At a drone's tail one part has to hold three loose things: the battery plug, a capacitor and the receiver's aerial. Datum: the axis of the tail post, z = 0 at the underside of the deck that rests on it.

- Post: 5.0 across at the top, widening 1° a side downward, with a step at z −3.9 to stand on.
- Plug: XT30, 10.2 × 5.2, upright, centred 6.2 behind the post, lower end at z −2.5. Solder cups at x ±2.5 stick out below. The deck's fork also holds its waist. Plugging in pushes it down with 30 N.
- Capacitor: 8 across, 8 long, lying fore and aft at z −7.5, its rear end 3.7 ahead of the post. Its pins point forward.
- Aerial: a rod 1.3 across and 54 long, its middle 12 thicker, up to 3.4 across, lying crosswise 21.7 behind the post at z −14.1. It goes in from below, once the deck is on.

It all gets knocked. We need 10,000 a year, with no extra fasteners, please.

Three push fits and a snap fit in a place that gets knocked call for a tough, springy plastic, so it is moulded in TPU and every seat is 0.2 tight.

A block 3.9 deep fills the space between the post's step and the deck. Its collar has a bore that follows the post's taper. The plug sits 2.5 deep in a rectangular seat, on a ledge 0.8 wide all round, and the solder cups pass through the opening. If the ledge took all 30 N, it would see 30 / 21 mm² = 1.4 MPa. TPU bears that with a squeeze of a few per cent. But the plug stands 6.2 behind the post, and 30 N × 6.2 mm = 186 N·mm would bend the soft block down at the rear, so the deck's fork has to help.

Ahead of the collar a ring on a short neck grips the last 4.5 of the capacitor. Its wall is 1 thick, and the pins stay free.

Two arms, 2.2 thick, reach back and down to the aerial. Each ends in an eye of 1.1 with a 0.8 slit that opens downward and to the rear, so the rod snaps in after the deck is on.

The model, in build123d:

```python
"""Plug holder, in the drone's axes: +y points to the tail, the post's axis is at y = 34.7 and the deck's underside at z = 28.5."""

from math import acos, radians, sin, tan
from build123d import *

SOFT_GRIP = 0.2  # what a soft piece is tight on a hard one, across
PLATE_TOP, PLATE_T = 31, 2.5
PLATE_UNDER = PLATE_TOP - PLATE_T
TAIL_POST = (0, 34.7)
POST_R = 2.5
POST_DRAFT = 1
COLLAR_R = 3.4
CAP_D = 8
CAP_L = 8
CAP_AT = (0, 23, 21)
PLUG_W = 10.2
PLUG_T = 5.2
PLUG_Y = 40.9
PLUG_TOP = 37
PLUG_L = 11
HOLDER_HALF, HOLDER_BACK, HOLDER_UNDER = 7.2, 46, 24.6
HOLDER_ARM_T, DIPOLE_AT, DIPOLE_D, DIPOLE_HALF = 2.2, (56.4, 14.4), 1.3, 27
CRADLE_L, CRADLE_WALL, CRADLE_BACK = 4.5, 1, CAP_AT[1] + CAP_L  # a ring that grips the capacitor
EYE_SLIT, EYE_OPENS = 0.8, -65  # the dipole snaps in from below and behind
HOLDER_ARM = [(42, 28), (42, HOLDER_UNDER), (49, 23.4, 1.5), (53.8, 14, 1), (56, 12, 1.5), (59, 13.4, 1.8), (52.8, 26.4, 2)]
UP = (Align.CENTER, Align.CENTER, Align.MIN)


def both_sides(half):
    """An outline that is symmetric about x = 0, from its left half."""
    return [*half, *((-p[0], *p[1:]) for p in reversed(half) if p[0])]


def contour(corners):
    """A polygon whose corners (x, y, radius) are rounded, as a chain of lines (a, b) and arcs (a, middle, b)."""
    bends = []
    for before, corner, after in zip([corners[-1], *corners], corners, [*corners[1:], corners[0]]):
        p, r = Vector(corner[:2]), corner[2] if len(corner) > 2 else 0
        u, v = (Vector(before[:2]) - p).normalized(), (Vector(after[:2]) - p).normalized()
        half = acos(u.dot(v)) / 2
        bends.append([p + u * (r / tan(half)), p + (u + v).normalized() * (r / sin(half) - r), p + v * (r / tan(half))] if r else [p])
    chain = []
    for bend, following in zip(bends, [*bends[1:], bends[0]]):
        chain += [bend] * (len(bend) == 3) + [[bend[-1], following[0]]]
    return [[(p.X, p.Y) for p in piece] for piece in chain]


def chain_face(chain, plane=Plane.XY):
    placed = [[plane.from_local_coords((*p, 0)) for p in piece] for piece in chain]
    return Face(Wire([Edge.make_line(*p) if len(p) == 2 else Edge.make_three_point_arc(*p) for p in placed]))


def shape(corners, plane=Plane.XY):
    return chain_face(contour(corners), plane)


def level(z):
    return Plane.XY.offset(z)


def station(y):
    """The plane across the craft at y, with x and z as its axes."""
    return Plane.XZ.offset(-y)


def side(x):
    """The plane along the craft at x, with y and z as its axes."""
    return Plane.YZ.offset(x)


def section(corners, at=(0, 0)):
    """A radial section (r, z) about the upright axis through at."""
    return shape(corners, Plane.XZ.shift_origin((0, 0, 0))).moved(Location(at))


def upright(at):
    return Axis((*at, 0), (0, 0, 1))


def post_r(z, top=POST_R):
    return top + (PLATE_UNDER - z) * tan(radians(POST_DRAFT))


def post_seat(height, at=(0, 0), top=0):
    """Radial section of the bore in a soft piece that is pushed on a post, with its lead-in."""
    r, low = post_r(PLATE_UNDER - height) - SOFT_GRIP / 2, top - height
    return section([(0, low), (r + 0.2, low), (r, low + 0.4), (POST_R - SOFT_GRIP / 2, top), (0, top)], at)


CAP_AXIS = Axis(CAP_AT, (0, 1, 0))


def cradle_section(corners):
    return shape(corners, level(CAP_AT[2]))


front = PLUG_Y - PLUG_T / 2 - 0.9
with BuildPart() as holder:
    block = [(HOLDER_HALF, front), (HOLDER_HALF, HOLDER_BACK)]
    extrude(shape(both_sides(block), level(PLATE_UNDER)), PLATE_UNDER - HOLDER_UNDER, dir=(0, 0, -1), taper=1)
    # The collar on the tail post
    collar = [(COLLAR_R, TAIL_POST[1] - COLLAR_R, COLLAR_R - 0.4), (COLLAR_R + 0.6, front + 0.5)]
    extrude(shape(both_sides(collar), level(PLATE_UNDER)), PLATE_UNDER - HOLDER_UNDER, dir=(0, 0, -1), taper=1)
    # The capacitor's ring hangs on a neck in front of the collar
    r, mouth = (CAP_D - SOFT_GRIP) / 2, CRADLE_BACK - CRADLE_L
    neck = [(1.8, HOLDER_UNDER), (1.8, HOLDER_UNDER + 2.6, 0.6)]
    extrude(shape(both_sides(neck), station(CRADLE_BACK + 1.2)), CRADLE_L - 0.4, dir=(0, -1, 0), taper=1)
    revolve(cradle_section([(0, mouth), (r + CRADLE_WALL, mouth), (r + CRADLE_WALL + 0.1, CRADLE_BACK), (0, CRADLE_BACK)]), CAP_AXIS)
    revolve(cradle_section([(0, mouth), (r + 0.35, mouth), (r, mouth + 0.6), (r - 0.04, CRADLE_BACK), (0, CRADLE_BACK)]), CAP_AXIS, mode=Mode.SUBTRACT)
    for hand in (1, -1):
        extrude(shape(HOLDER_ARM, side(hand * (HOLDER_HALF - 0.2))), HOLDER_ARM_T, dir=(hand, 0, 0))
    with Locations((0, PLUG_Y, PLUG_TOP - PLUG_L)):
        Box(PLUG_W - SOFT_GRIP, PLUG_T - SOFT_GRIP, PLUG_L, align=UP, mode=Mode.SUBTRACT)  # XT30 seat
        Box(PLUG_W - 1.8, PLUG_T - 1.8, PLUG_L, mode=Mode.SUBTRACT)
    revolve(post_seat(PLATE_UNDER - HOLDER_UNDER, TAIL_POST, PLATE_UNDER), upright(TAIL_POST), mode=Mode.SUBTRACT)
    with BuildSketch(side(0)):
        with Locations(Location(DIPOLE_AT, EYE_OPENS)):
            Circle((DIPOLE_D - SOFT_GRIP) / 2)
            Polygon((0, -EYE_SLIT / 2), (0.8, -EYE_SLIT / 2), (3, -1.2), (3, 1.2), (0.8, EYE_SLIT / 2), (0, EYE_SLIT / 2), align=None)
    extrude(amount=DIPOLE_HALF, both=True, mode=Mode.SUBTRACT)

result = holder.part
```
